- A pallet changer has a stop of two arms that the operator turns up or down by hand. This part holds the pivot of one arm; 80 are needed a year.
- Datum: the pivot's axis, horizontal, 15 mm in front of a steel floor beam. The beam is 80 high and centred on the axis; its face is flat for 34 above and below.
- Pivot: a shoulder screw with an M10 thread, 16 long, which enters from the arm's side.
- The arm is 15 thick and turns 0.5 beside this part. Turned up, it reaches 12 in front of the axis, and nothing may stand further forward.
- A pallet's push goes from the arm straight into the beam. Besides that, this part carries about 1 kg, and a foot on the arm: allow 500 N at the arm's tip. Turned down, the arm reaches 95 in front of the axis and props its heel on the beam 12 below it, so the foot pulls the pivot forward with 500 x 95 / 12 = 4 kN.
- Dry hall, painted frame.

The pivot needs a thread close to the beam and has to hold 4 kN, so this is a small laser-cut block of 15 mm S235, welded to the beam by its rear edge. The pull lies 15.5 beside the block's middle; with that bending, its section of 15 x 40 sees 48 MPa.

The arm passes 0.5 beside the block and lies against the beam, so a fillet on that side would hold the arm off: with legs of 5 it would stand 4.5 in the arm's way. The rear edge therefore has a bevel of 5 at 45 degrees on that side, ground after cutting, and the weld must stay inside the bevel. The foot's pull lies 23 from the block's far side and the middle of this weld 12.5, so the weld takes 4 x 23 / 12.5 = 7.4 kN: 37 MPa over its 5 x 40. The other side takes a plain fillet. The two lugs of one stop stand outside its arms, so one of them is welded on turned over, with its bevel toward its arm too.

It is 40 high, which stays on the flat part of the beam's face and leaves room for the weld. From the axis it runs 15 back to the beam and 12 forward, level with the arm when that is turned up. The two front corners are rounded by 8, since hands work here.

The M10 thread goes right through. Its 15 mm are one and a half diameters, and a through hole is easy to tap. The 4 kN pull on the screw 8 beside the block, and tip it with 32 Nm over the rim of its shoulder, 6 from the axis: some 5 kN along the thread, which holds over 50. The thread is masked when the frame is powder-coated. The lug is welded on a jig bar through the pivot, because the two arms of one stop must turn about a common axis.

The model, in FreeCAD:

```python
"""Stop lug, drawn lying flat: the pivot's axis is Z, the beam lies toward +X, and +Y is up."""

import FreeCAD as App
import Part
from FreeCAD import Vector

DOG_T = 15
DOG_FRONT = 12
DOG_HEEL = 15
STOP_LUG_H = 40
SHOULDER_THREAD = 10
WELD_BEVEL = 5  # of the rear edge on top, where the arm passes; the weld stays inside it

half = STOP_LUG_H / 2
part = Part.makeBox(DOG_FRONT + DOG_HEEL, STOP_LUG_H, DOG_T, Vector(-DOG_FRONT, -half, 0))

front_corners = [
    e for e in part.Edges
    if abs(e.CenterOfMass.x + DOG_FRONT) < 1e-3 and abs(e.CenterOfMass.z - DOG_T / 2) < 1e-3
]
part = part.makeFillet(8, front_corners)

part = part.cut(Part.makeCylinder(SHOULDER_THREAD / 2, DOG_T + 2, Vector(0, 0, -1)))

rear_top = [
    e for e in part.Edges
    if abs(e.CenterOfMass.x - DOG_HEEL) < 1e-3 and abs(e.CenterOfMass.z - DOG_T) < 1e-3
]
part = part.makeChamfer(WELD_BEVEL, rear_top)

result = part
Part.show(result)
```
